- Fixed axle for the driven gear of a small demonstrator; the gear turns at about 15 rpm.
- Datum: front face of the plastic bracket that carries it.
- Bracket: 5.2 mm hole through a 3 mm floor, with a pocket 20 mm across behind it. The motor's can begins 11.8 mm behind the datum.
- On the axle, from the back: nylon washer 1 mm, gear 8 mm wide with a 5.1 mm bore, steel washer 1 mm. The nylon washer's back must stand 8 mm in front of the datum.
- A link sweeps past 25 mm in front of the datum.
- Loads: 24 N from the teeth at 13 mm and, partly in the same direction, 32 N from the linkage at 27.5 mm.
- The gear must come off from the front for service.
- Quantity: 5 a year.

The gear overhangs a thin plastic floor, so the axle needs a broad shoulder and a stiff shank. I turn it from 12 mm hexagon bar in 303, which cuts cleanly. The hexagon is left 8 mm long: it spaces the gear off, spreads the load on the bracket and takes a spanner.

The shank is 5 mm. If the two loads lined up, it would see 24 × 13 + 32 × 27.5 = 1,192 N mm just behind the hexagon, on 12.3 mm³. That is about 97 MPa, well below the steel's proof stress. The M5 thread starts only behind the bracket's floor, where it mainly carries the nut's pull.

Behind, an 11 mm tail takes a washer and a lock nut and stays 0.8 mm off the motor. In front, a round groove 4.2 mm across at its root holds a wire snap ring, 18.9 mm from the datum, which leaves the gear 0.5 mm of end play. The end stands at 20.8 mm, clear of the link.

The model, in build123d:

```python
"""Axle. z = 0 is the face of the bracket. The hexagon, FRAME_T long, stands the gear off in front of it."""

from build123d import *

FRAME_T = 8
GEAR_T = 8
AXLE_D = 5
AXLE_HEX = 12
AXLE_TAIL = 11
AXLE_NOSE = 3.8
AXLE_END_CHAMFER, AXLE_TAIL_CHAMFER = 0.3, 0.6
RING_WIRE, RING_GROOVE_R, RING_GROOVE_D, RING_PLAY = 0.8, 0.5, 4.2, 0.5  # DIN 7993 A5
WASHER_T = 1
AXLE_END = FRAME_T + WASHER_T + GEAR_T + AXLE_NOSE
RING_Z = WASHER_T + GEAR_T + WASHER_T + RING_WIRE / 2 + RING_PLAY
ON_BED = (Align.CENTER, Align.CENTER, Align.MIN)


def level(part, z):
    """The edges of a part that lie flat at height z."""
    return [edge for edge in part.edges() if abs((box := edge.bounding_box()).min.Z - z) + abs(box.max.Z - z) < 1e-3]


with BuildPart() as axle:
    with BuildSketch():
        RegularPolygon(AXLE_HEX / 2, 6, major_radius=False)
    extrude(amount=FRAME_T)
    with Locations((0, 0, -AXLE_TAIL)):
        Cylinder(AXLE_D / 2, AXLE_TAIL + AXLE_END, align=ON_BED)
    chamfer(level(axle, -AXLE_TAIL), AXLE_TAIL_CHAMFER)
    chamfer(level(axle, AXLE_END), AXLE_END_CHAMFER)
    with Locations((0, 0, FRAME_T + RING_Z)):  # groove for DIN 7993 A5
        Torus(RING_GROOVE_D / 2 + RING_GROOVE_R, RING_GROOVE_R, mode=Mode.SUBTRACT)

result = axle.part
```
